Design the earthed body of a high-voltage vacuum feedthrough. Stations run from the weld rim at 0.

- The rim end, 12.57 mm across, is welded into a stainless wall.
- A live cap, 8.0 mm across at most, sits on the axis from 0 to 2.7. Leave 1.4 mm of vacuum round it.
- A thin sealing-alloy tube, 9.45 mm outside, drops in from the rim. It ends at 21.5 and is furnace-brazed at 820 °C over its last 2 mm, with a ring of filler. Welding heat must not reach this joint.
- The MHV jack's mouth is at 33.8: barrel 9.60 to 9.70 mm outside, bore 8.12 mm back to 25.4, then 7.3 mm.
- Two opposed studs, 1.95 mm across and spanning 11.02 mm, are centred at 29.6. A plug nut slides over the barrel and pulls each with 225 N toward the mouth.

Bake is 450 °C. We need 2,000 a year.

The studs decide the material. They leave the furnace soft, and 225 N acting 0.735 mm above their root gives 227 MPa. Soft 304L yields near 200 MPa and 316LN near 280, so I take 316LN.

The barrel's wall is only 0.78 mm, too thin to anchor pressed-in studs. I turn the body from bar with a ring at the studs' span and mill the ring away between them. The cutter runs into a round groove, 2.1 mm wide and 0.4 mm deep, so nothing is left standing in the nut's way. It leaves 0.38 mm of wall.

An 11.1 mm sleeve bore gives the cap's widest part 1.55 mm of vacuum and leaves a 0.735 mm wall. The braze seat is 9.5 mm across, from 19.5 to 21.5, far from the weld. A funnel 1.4 mm long leads the tube in and holds the filler ring. The mouth has a 0.35 mm lead-in for the plug.

The model, in CadQuery:

```python
"""Shell. Weld sleeve, jack barrel and both bayonet studs in one piece."""

import cadquery as cq

BREAK = 0.1
SHELL_L = 33.8
SLEEVE_D, SLEEVE_BORE, SLEEVE_L = 12.57, 11.1, 22.7
SEAT_D, SEAT_AT, SEAT_L = 9.5, 19.5, 2  # takes the transition sleeve
FUNNEL_L = 1.4  # leads the transition sleeve into its seat, then holds a ring of filler
FLOOR_AT = SEAT_AT + SEAT_L
GROOVE_W = 2.1
GROOVE_DEPTH = 0.4  # leaves enough wall to carry the studs
BARREL_CHAMFER = 0.2
BARREL_D = 9.68
JACK_BORE, JACK_DEPTH, JACK_LEAD = 8.12, 8.4, 0.35  # for the plug's outer contact
WELL_D = 7.3  # for the plug's insulator
STUD_D, STUD_AT = 1.95, SHELL_L - 4.2
STUD_SPAN = 11.02  # one turned diameter, which crowns the studs' ends


def half_section(*corners):
    """Outline of a round piece from (diameter, z) corners."""
    return [(d / 2, z) for d, z in corners]


step_at = SHELL_L - JACK_DEPTH
studs = (
    cq.Workplane("XY", origin=(0, 0, STUD_AT))
    .circle(STUD_SPAN / 2)
    .circle(JACK_BORE / 2 + BREAK)
    .extrude(STUD_D, both=True)
    .intersect(
        cq.Workplane("YZ", origin=(0, 0, STUD_AT))
        .circle(STUD_D / 2)
        .extrude(STUD_SPAN, both=True)
    )
)
shell = (
    cq.Workplane("XZ")
    .polyline(half_section(
        (SLEEVE_BORE, 0), (SLEEVE_D, 0), (SLEEVE_D, SLEEVE_L), (BARREL_D, SLEEVE_L),
        (BARREL_D, SHELL_L), (JACK_BORE, SHELL_L), (JACK_BORE, step_at), (WELL_D, step_at),
        (WELL_D, FLOOR_AT), (SEAT_D, FLOOR_AT), (SEAT_D, SEAT_AT), (SLEEVE_BORE, SEAT_AT - FUNNEL_L)))
    .close()
    .revolve(360, (0, 0, 0), (0, 1, 0))
    .faces(">Z").edges(cq.selectors.RadiusNthSelector(-1)).chamfer(BARREL_CHAMFER)
    .faces(">Z").edges(cq.selectors.RadiusNthSelector(0)).chamfer(JACK_LEAD)
)

# Round groove in which the studs stand
groove_start, groove_bottom, groove_end = half_section(
    (BARREL_D, STUD_AT - GROOVE_W / 2), (BARREL_D - 2 * GROOVE_DEPTH, STUD_AT),
    (BARREL_D, STUD_AT + GROOVE_W / 2))
groove = (
    cq.Workplane("XZ")
    .moveTo(*groove_start)
    .threePointArc(groove_bottom, groove_end)
    .close()
    .revolve(360, (0, 0, 0), (0, 1, 0))
)

# The studs stand in the groove, rooted below the barrel's face
result = shell.cut(groove).union(studs)
```
